A hobby servo tilts a small robot's arm through a pair of gears at 1:1, and this is the one on the arm's axle. The axle is 5.94 mm round, with flats 4 mm apart that start at a shoulder; from that shoulder outward, an arm hub follows at 10 mm, and the servo's gear has its teeth from -2.7 to 6.3 mm, while a fixed bearing ends at -0.2 mm. The servo's gear has 24 teeth of module 1, 20 degrees and a profile shift of -0.3, on an axis 24 mm away, and beam studs lie 13.7 mm below the axle. The arm swings 62 degrees, dry and indoors, and the servo can stall at 0.4 N m; one gear is needed.

The ratio and the 24 mm centres lead to 24 teeth of module 1, with a shift of +0.3 against the servo gear's -0.3. The tips then measure 26.6 mm across and clear the studs below by 0.4 mm.

I make it 10 mm wide, so that it fills the space between the shoulder and the arm hub and needs no spacer. Only 6.3 mm of that width meets the servo's gear. At a stall the tangential force is 400 / 12 = 33 N. With a tooth form factor of 0.34 the root sees 33 / (6.3 × 0.34) = 15 MPa, about a quarter of what acetal bears.

The hole is broached with two flats, 0.04 mm under the axle's size, because play here would show at the arm's tips. The full width on the flats keeps the pressure at their edges near 13 MPa. A countersink at one end leads the axle in. It is 5 mm across, narrower than the axle, so the shoulder stops on a flat face and the gear stands 0.2 mm from the fixed bearing. In a countersink of 6.6 mm, wider than the axle, the shoulder would sink 0.19 mm and leave only 0.01 mm.

The part in build123d (millimetres):

```python
"""Lift gear. The origin is on the axis, in the middle of the width; the countersunk face, at z = 5, goes against the axle's shoulder."""

import math
from build123d import *

TIGHT = 0.04  # the hole is under the axle's size by this
SINK_ANGLE = 120
FACE = 3.8
MODULE, PRESSURE_ANGLE, BACKLASH = 1, 20, 0.12
SHIFT = 0.3  # of the profile, in modules
PINION, GEAR, LARGE_GEAR = 8, 24, 40  # teeth
PINION_TIP_D = 10.3
MOTOR_PINION_L = 7.6
SERVO_GEAR_L = 9
LIFT_AXLE_D = 5.94
LIFT_FLATS = 4
LIFT_GEAR_W = 10
GEARS = {  # teeth, shift, width
    "pinion": (PINION, SHIFT, FACE), "motor_pinion": (PINION, SHIFT, MOTOR_PINION_L), "gear_24": (GEAR, -SHIFT, FACE), "gear_40": (LARGE_GEAR, -SHIFT, FACE),
    "wheel_gear": (GEAR, SHIFT, FACE), "lift_gear": (GEAR, SHIFT, LIFT_GEAR_W), "servo_gear": (GEAR, -SHIFT, SERVO_GEAR_L),
}
HANGING = (Align.CENTER, Align.CENTER, Align.MAX)


def polar(radius, angle):
    return radius * math.cos(math.radians(angle)), radius * math.sin(math.radians(angle))


def sink(d):
    """The tool that countersinks a hole to that diameter, in a face that looks up from z = 0."""
    with BuildPart() as cone:
        Cone(0, d / 2, d / 2 / math.tan(math.radians(SINK_ANGLE / 2)), align=HANGING)
    return cone.part


def flatted_hole(d, flats):
    """Grips a round axle with two flats, which face +y and -y."""
    with BuildSketch() as hole:
        Circle((d - TIGHT) / 2)
        Rectangle(d, flats - TIGHT, mode=Mode.INTERSECT)
    return hole.sketch


LIFT_SINK_D = 5  # narrower than the axle, so that its shoulder stops on a flat face


def tip_diameter(kind):
    teeth, shift, _ = GEARS[kind]
    return PINION_TIP_D if teeth == PINION else MODULE * (teeth + 2 + 2 * shift)


def half_tooth(r, teeth, shift):
    """Half a tooth's angle at radius r: the involute, or the root curve that the hob leaves."""
    alpha, pitch_r = math.radians(PRESSURE_ANGLE), MODULE * teeth / 2
    root_r = pitch_r - MODULE * (1.25 - shift)
    flank = math.acos(min(pitch_r * math.cos(alpha) / r, 1))
    involute = (MODULE * (math.pi / 2 + 2 * shift * math.tan(alpha)) - BACKLASH) / (2 * pitch_r) + math.tan(alpha) - alpha - math.tan(flank) + flank
    corner, run = MODULE * (math.pi / 4 - 1.25 * math.tan(alpha)) + BACKLASH / 2, math.sqrt(max(r * r - root_r * root_r, 0))
    root = math.pi / teeth - corner / pitch_r - abs(math.atan(run / root_r) - run / pitch_r)
    return math.degrees(min(involute, root) if flank or teeth == PINION else root)


def toothed(kind):
    """A spur gear blank with a tooth on +x."""
    teeth, shift, wide = GEARS[kind]
    root_r, tip_r = MODULE * (teeth / 2 - 1.25 + shift), tip_diameter(kind) / 2
    radii = [root_r + (tip_r - root_r) * f for f in (0, 0.08, 0.25, 0.45, 0.65, 0.83, 1)]
    flank = [(r, half_tooth(r, teeth, shift)) for r in radii]
    with BuildPart() as gear:
        with BuildSketch():
            with BuildLine():
                for k in range(teeth):
                    mid, step = k * 360 / teeth, 360 / teeth
                    rising = [polar(r, mid - a) for r, a in flank]
                    falling = [polar(r, mid + a) for r, a in reversed(flank)]
                    Spline(*rising)
                    ThreePointArc(rising[-1], polar(tip_r, mid), falling[0])
                    Spline(*falling)
                    ThreePointArc(falling[-1], polar(root_r, mid + step / 2), polar(root_r, mid + step - flank[0][1]))
            make_face()
        extrude(amount=wide / 2, both=True)
    return gear.part


blank, hole, mouth = toothed("lift_gear"), flatted_hole(LIFT_AXLE_D, LIFT_FLATS), sink(LIFT_SINK_D)
with BuildPart() as gear:
    add(blank)
    extrude(hole, LIFT_GEAR_W, both=True, mode=Mode.SUBTRACT)
    with Locations((0, 0, LIFT_GEAR_W / 2)):
        add(mouth, mode=Mode.SUBTRACT)

result = gear.part
```
